One of two upright side plates that carry a robot's shoulder above its drum. Coordinates are from the vertical turning axis (x to the rear) and the floor (z).

- Stands on a deck at z = 182, inside a drum of Ø388; its outer face is 170 from the middle.
- The drum's rim, which the plate steps over, is at z = 262 in front of the foot and 288 behind it, and rises to 362 from x = 102 to the rear.
- A thick bearing head joins it along a line from (-279, 407) to (-79, 557) and on to (-199, 710).
- A pivot boss, Ø66, for a levelling rod at (20.5, 663). The rod pulls with up to 0.6 kN.
- Motor leads, 10 and 7 thick, pass through at (-218, 418), in a grommet for a Ø32 hole.
- Tilting moment in an emergency stop: 2,150 N m for this plate.
- It turns with the arm, so weight counts.
- 100 a year.

Both loads act nearly in the plate's own plane, where plate is stiff, so a flat laser-cut piece of 15 mm S355 does the job without ribs.

From the deck it leans forward to the head. A horn runs up behind the head to the pivot boss, so one plate holds both. The horn is rounded to 44 mm about the boss's hole, which leaves an 11 mm ring to weld to. The head is held along two of its edges.

To save weight, a 110 × 74 window is cut in the foot, with a 50 × 32 one above it. The legs beside the lower window are 46 and 30 mm wide and about 148 apart. In a stop each carries 2,150 / 0.148 = 14.5 kN, or 32 MPa in the narrower one. The bridge between the windows is 19 mm high.

The model, in CadQuery:

```python
"""Far cheek. With the horn that anchors the levelling rod.

Drawn flat: x is from the turning axis, y is the height above the floor, and z runs inward from the outer face."""

import cadquery as cq
from math import asin, atan2, cos, degrees, hypot, radians, sin, sqrt

SHOULDER = (-252, 580)                  # J2 and J3: ahead of J1, above the floor
LEVER_REAR, LEVER_REAR_ANGLE = 285, 17
WELD_GAP = 0.1                          # a side, where one piece is set into another for welding


def polar(r, angle, at=(0, 0)):
    return at[0] + r * cos(radians(angle)), at[1] + r * sin(radians(angle))


def slanted(along, across, angle, at=(0, 0)):
    return polar(across, angle + 90, polar(along, angle, at))


HORN_PIN = polar(LEVER_REAR, LEVER_REAR_ANGLE, SHOULDER)
DRUM_R, DRUM_WALL = 200, 6              # pedestal and turret drum
SHELL_H = 135
TOP_FLANGE_T = 8
RING_T = 20
RING_Z = SHELL_H + TOP_FLANGE_T
RING_TOP = RING_Z + RING_T
DRUM_Z, DECK_T = RING_TOP + 4, 15
TOE_Z, LEDGE_Z, RIM_Z = 262, 288, 362
CHEEK_Y, CHEEK_T = 155, 15
CHEEK_OUT = CHEEK_Y + CHEEK_T
HEAD_HALF = 122
HEAD_TOP = 130
HEAD_JOINT, HEAD_REAR, HEAD_FRONT = -53, 38, 215        # the ways that its slanted edges face
TOE_X, HEEL_X, NECK = -173, 82, (-6, 502)
HORN_R = 44
CHEEK_WINDOW, CHEEK_WINDOW_AT = (50, 32, 8), (-42, 308)
FOOT_WINDOW, FOOT_WINDOW_AT = (110, 74, 25), (8, 236)       # lightens the cheek inside the drum
CHEEK_HOLE, CHEEK_HOLE_AT = 32, (-218, 418)
LARGE_EYE = 66


def belt(pulleys):
    """An outline drawn taut, anticlockwise, round circles (x, y, r); r = 0 is a corner. The first is a corner."""
    runs = []
    for (x0, y0, r0), (x1, y1, r1) in zip(pulleys, pulleys[1:] + pulleys[:1]):
        way = degrees(atan2(y1 - y0, x1 - x0) - asin((r1 - r0) / hypot(x1 - x0, y1 - y0)))
        runs.append((polar(r0, way - 90, (x0, y0)), polar(r1, way - 90, (x1, y1)), way))
    outline = cq.Workplane("XY").moveTo(*runs[0][0])
    for (_, _, r), (start, end, _) in zip(pulleys, runs):
        if r:
            outline = outline.tangentArcPoint(start, relative=False)
        outline = outline.lineTo(*end)
    return outline.close()


DRUM_INSIDE = DRUM_R - DRUM_WALL
DRUM_STEP = degrees(asin(CHEEK_OUT / DRUM_R))


def meeting(way_a, far_a, way_b, far_b):
    """Where two edges of a shoulder head meet; each faces its way, so far from the axis."""
    turn = radians(way_b - way_a)
    return slanted(far_a, (far_b - far_a * cos(turn)) / sin(turn), way_a)


HEAD_EDGES = [(HEAD_JOINT, HEAD_HALF), (HEAD_REAR, HEAD_HALF), (90, HEAD_TOP), (180, HEAD_HALF), (HEAD_FRONT, HEAD_HALF)]
HEAD_CORNERS = [meeting(*a, *b) for a, b in zip(HEAD_EDGES, HEAD_EDGES[1:] + HEAD_EDGES[:1])]
HEAD_HEEL, HEAD_CROWN, _, _, HEAD_CHIN = [(SHOULDER[0] + x, SHOULDER[1] + y) for x, y in HEAD_CORNERS]
# the names follow the order of the corners, anticlockwise from the rear
CHEEK_FOOT = sqrt(DRUM_INSIDE ** 2 - CHEEK_OUT ** 2) - WELD_GAP
CHEEK_END = polar(DRUM_INSIDE, DRUM_STEP)[0] - WELD_GAP
CHEEK_BASE = [HEAD_CHIN, (TOE_X, TOE_Z), (-CHEEK_FOOT, TOE_Z), (-CHEEK_FOOT, DRUM_Z + DECK_T), (CHEEK_FOOT, DRUM_Z + DECK_T),
              (CHEEK_FOOT, LEDGE_Z), (CHEEK_END, LEDGE_Z), (CHEEK_END, RIM_Z), (HEEL_X, RIM_Z)]


def window(size, at):
    width, height, r = size
    return cq.Workplane("XY").center(*at).rect(width, height).extrude(CHEEK_T).edges("|Z").fillet(r)


rim = [(*p, 0) for p in CHEEK_BASE + [NECK]] + [(*HORN_PIN, HORN_R), (HEAD_CROWN[0] + 20, HEAD_CROWN[1], 0), (*HEAD_CROWN, 0), (*HEAD_HEEL, 0)]
cheek = (
    belt(rim).extrude(CHEEK_T)
    .cut(window(CHEEK_WINDOW, CHEEK_WINDOW_AT))
    .cut(window(FOOT_WINDOW, FOOT_WINDOW_AT))
    .cut(cq.Workplane("XY").center(*CHEEK_HOLE_AT).circle(CHEEK_HOLE / 2).extrude(CHEEK_T))
    .cut(cq.Workplane("XY").center(*HORN_PIN).circle(LARGE_EYE / 2 + WELD_GAP).extrude(CHEEK_T))
)

result = cheek
```
